Pilots need to see from behind whether the drone is on and charged. A green lamp on a board inside the battery's head shows this; please design the window that spreads its light along the tail. Quantity: 20,000 a year.

The head's wall is 1.15 mm thick and rounded: radius 65 mm in plan, and 11 mm in side view where the slot lies. The slot is 22 mm wide and 1.8 mm high, corners 0.5 mm, with 0.02 to 0.05 mm to spare all round, as it widens outward. The lamp's board stands 6.8 mm in from the tail's rearmost point.

The window is fitted from inside before the board goes in, and must not be pushed out or in by a finger. The battery is handled daily and rides in bags.

A bar of translucent polycarbonate fills the slot. It passes light and scatters it along the bar, though it stays brightest by the lamp; a clear bar would show the lamp as a dot. It also stands up to knocks in a bag better than acrylic would. Injection moulding gives the doubly curved face directly.

The face follows the tail's two radii but stands 0.25 mm proud, so the light can also be seen at a slant. The bar is about 2.85 mm deep, well past the 1.15 mm wall, which brings its back nearer the lamp and gives the glue some flank to hold.

Along the lower edge, inside the wall, a lip reaches 0.9 mm below the slot. It stands 0.35 mm or more clear of the wall, so glue holds the lens both ways; the lip keeps it from falling out if the glue lets go. The lip is 18 mm wide, almost 2 mm short of the bar at each end. There is none along the top, where the wall curves inward and would be in its way.

The bar is 21.9 x 1.7 mm at its back and narrows by 0.5 degrees a side toward the face. A moulded width of 22 mm varies by about 0.05 mm either way, in bar and slot alike, so a bar of the full 22 mm could come out at 22.05 mm, 0.05 mm too wide for the narrowest slot (22.00 mm), and straight flanks would scuff as they leave the mould. At its widest, 21.95 mm, this bar still has 0.05 mm to spare. At the middle sizes 0.09 to 0.14 mm is left on each side, which the glue fills.

CAD program (OpenSCAD, mm):

```openscad
// Tail light lens, drawn in its place on the drone: x to the right, y to the nose, z up.
//
// The origin lies on the floor amid the four rotors; the tail's rearmost point is at y = -58.6.

$fn = 96;

PACK_Z = [14.3, 35.3];
HEAD_TAIL_Y = -58.6;
HEAD_PLAN_R = 65;
HEAD_TOP_Z = 49.3;
HEAD_R = 11;
LIGHT_W = 22;
LIGHT_Z = [39.9, 41.7];  // the slot
BAR_PLAY = 0.05;  // a side: the bar's back is this much smaller than the slot,
BAR_DRAFT = 0.5;  // and it narrows toward the face

// A rounded rectangle in x and z, drawn from y0 back to y1 and narrowing by the draft.
module lengthwise(x0, x1, z0, z1, r, y0, y1, draft = 0, inset = 0) {
    length = y0 - y1;
    hull()
        for (x = [x0 + r, x1 - r], z = [z0 + r, z1 - r])
            translate([x, y0, z])
                rotate([90, 0, 0])
                    cylinder(h = length, r1 = r - inset, r2 = r - inset - length * tan(draft));
}

// The tail's side view, with the upright axis at x = 0 and the tail toward +x.
module tail_side() {
    foot_r = 4;
    top_turn = 90 - atan2(2.3, 30);
    foot_turn = atan2(3, 4.5);
    hull() {
        polygon([
            [HEAD_PLAN_R - 3, PACK_Z[0] - 1],
            [HEAD_PLAN_R - 30, PACK_Z[0] - 1],
            [HEAD_PLAN_R - 30, HEAD_TOP_Z + 1.4]
        ]);
        translate([HEAD_PLAN_R - HEAD_R, HEAD_TOP_Z - 0.9 - HEAD_R * tan(top_turn / 2)])
            circle(HEAD_R, $fn = 192);
        translate([HEAD_PLAN_R - foot_r, PACK_Z[0] + 3.5 + foot_r * tan(foot_turn / 2)])
            circle(foot_r);
    }
}

// The pack's rounded tail: its side view, swung about an upright axis.
module tail_body(inset) {
    translate([0, HEAD_TAIL_Y + HEAD_PLAN_R, 0])
        rotate([0, 0, -90 - 35])
            rotate_extrude(angle = 70, $fn = 360)
                offset(delta = -inset)
                    tail_side();
}

difference() {
    union() {
        intersection() {
            lengthwise(-LIGHT_W / 2, LIGHT_W / 2, LIGHT_Z[0], LIGHT_Z[1], 0.47,
                       HEAD_TAIL_Y + 4, HEAD_TAIL_Y - 1, BAR_DRAFT, BAR_PLAY);
            tail_body(-0.25);
        }
        // flange; its top ends inside the bar
        lengthwise(-LIGHT_W / 2 + 2, LIGHT_W / 2 - 2, LIGHT_Z[0] - 0.9, (LIGHT_Z[0] + LIGHT_Z[1]) / 2, 0.3,
                   HEAD_TAIL_Y + 4, HEAD_TAIL_Y + 2.3, BAR_DRAFT);
    }
    tail_body(2.6);
}
```
